The gap knob of a pasta machine is open at its outer end, where a shaft, washer and clip show. Design the cap that hides them. Heights are from the knob's end face, outward positive.

- Knob: chromed, 41 mm across its flats. Its hole is 34.4 mm wide at the mouth and 34 mm at −7 mm, where a groove of 35.4 mm diameter runs to −9 mm.
- A pin boss inside the hole reaches up to −9.4 mm.
- The shaft's end stands at +0.3 mm, its washer is 16 mm across, and neither may be touched.
- A notch in the end face, 6 mm wide and 1 mm deep, runs out from 15 mm radius. The cap must come off there with a small screwdriver, so that the clip can be reached, and go on again.
- It must match the knob in looks, and shed flour when wiped.
- 50,000 a year.

The cap must flex and yet look like metal, so it is moulded in plating-grade ABS and chromed.

The disc is 39.5 mm across, just inside the knob's flats, and covers the notch so that a blade can lift its rim. It is 3.2 mm high and slightly dished. Its underside lies at +1.3 mm in the middle, 1 mm clear of the shaft.

Four fingers, each about 5 mm wide, hold it. They reach to −8.9 mm, 0.5 mm above the boss, and their barbs stand 0.65 mm out into the groove. The barbs slope at 45° on the holding side, so a pull lets them go.

To pass the hole, a finger bends 0.6 mm over some 8 mm, a strain of about 2 %. That suits a cap which is rarely removed, but the chrome on the fingers should be tried on samples. Two slides in the mould form the barbs.

The model, in CadQuery:

```python
"""Knob cap."""

import math

import cadquery as cq

KNOB_D = 38
KNOB_WALL = 2
CAP_D, CAP_H = 39.5, 3.3
KNOB_BORE_R, GROOVE_R, GROOVE_DEEP, GROOVE_W = KNOB_D / 2 - KNOB_WALL, 17.7, 7, 2  # the cap snaps into a groove


def rounded(corners):
    """A face from its corners (x, y, radius)."""
    points = [corner[:2] for corner in corners]
    face = cq.Sketch().polygon(points + points[:1])
    for x, y, radius in corners:
        if radius:
            face = face.reset().vertices(cq.selectors.NearestToPointSelector((x, y, 0))).fillet(radius)
    return face.reset()


def turned(corners):
    """A round body about z from its corners (r, z) or (r, z, radius)."""
    profile = rounded([(*corner, 0)[:3] for corner in corners])
    return cq.Workplane("XZ").placeSketch(profile).revolve(360, (0, 0, 0), (0, 1, 0))


FINGER_R, FINGER_LEDGE = KNOB_BORE_R - 0.05, -GROOVE_DEEP - 0.65  # the barbs slope at 45 degrees, so they let go again

rim, wall, barb, tip = CAP_D / 2, 1.5, GROOVE_R - 0.1, 0.1 - GROOVE_DEEP - GROOVE_W
dish = [(rim, 0), (rim - 0.1, 1.2, 1), (rim - 5, CAP_H, 8), (5, CAP_H - 0.5, 100), (0, CAP_H - 0.5)]
finger = [(0, CAP_H - 0.5 - wall), (rim - 5.5, CAP_H - wall, 3), (FINGER_R - 1.35, 1.3, 0.5), (FINGER_R - 1.15, tip),
          (FINGER_R - 0.2, tip), (barb, FINGER_LEDGE - 0.2), (barb + 0.01, FINGER_LEDGE), (FINGER_R, -GROOVE_DEEP), (FINGER_R, 0)]
cap = turned(dish + finger)

# the slot widens by 1 degree a side towards the tips
slot = (
    cq.Workplane("XY", origin=(0, 0, tip))
    .rect(CAP_D, 20 - 2 * tip * math.tan(math.radians(1)))
    .workplane(offset=-tip)
    .rect(CAP_D, 20)
    .loft(ruled=True)
)
for turn in (0, 90):  # leaves four fingers
    cap = cap.cut(slot.rotate((0, 0, 0), (0, 0, 1), turn))

result = cap
```
